Along a wine press, sheet guards stand on a frame beam. The bracket wanted here fixes an upright guard rib, 5 mm thick, to the top of the beam, which is 80 mm wide; its corners are rounded to 12 mm, so that the middle 56 mm are flat.

The rib has two 11 mm holes for M10 screws, one above the other, 28 and 84 mm above the beam and 43 mm from its inner side. The guard's sheet passes overhead at a slant: 98 mm above the beam at 27 mm inward of the holes, 123 mm at 5 mm outward, and 147 mm at 29 mm outward. About 40 kg of guard hangs on each bracket, 215 mm outward of the holes, and someone may push with 300 N at the guard's top, 1,050 mm above the beam. The guard is taken off from the rib's side only. Juice and wash water run here. Yearly need: 80.

Since screws can be reached from one side only, the bracket itself holds the threads. It is a flat plate of stainless 304, 8 mm thick, which gives M10 about five turns. It is laser cut, drilled, tapped and welded upright on the beam.

Its foot is 56 mm long. The outer 4 mm stand over the beam's rounded corner, where the gap grows to 0.7 mm; the weld fills it. The hanging guard makes 390 N × 0.215 m = 84 N·m and the push 315 N·m; together they bend the foot, in the plate's own plane, to 399,000 / (8 × 56² / 6) = 95 MPa.

The top slants from 90 mm at the inner edge to 138 mm at the outer one, and so stays 5 to 9 mm below the guard's sheet. A square top at the outer height would run into it.

The model, in CadQuery:

```python
"""Guard bracket. z counts from the floor and y outward from the press's middle: the beam's top lies at z = 608, its inner side at y = 872."""

import cadquery as cq

BEAM_Z = 508
BEAM_H = 200
BRACKET_BOLTS = [(915, 636), (915, 692)]

BEAM_TOP = BEAM_Z + BEAM_H / 2

result = (
    cq.Workplane("YZ")
    .workplane(offset=-4)
    .polyline([(888, BEAM_TOP), (944, BEAM_TOP), (944, 746), (888, 698)])
    .close()
    .pushPoints(BRACKET_BOLTS)
    .circle(10 / 2)  # M10
    .extrude(8)
    .edges("|X and >Z")
    .fillet(4)
)
```
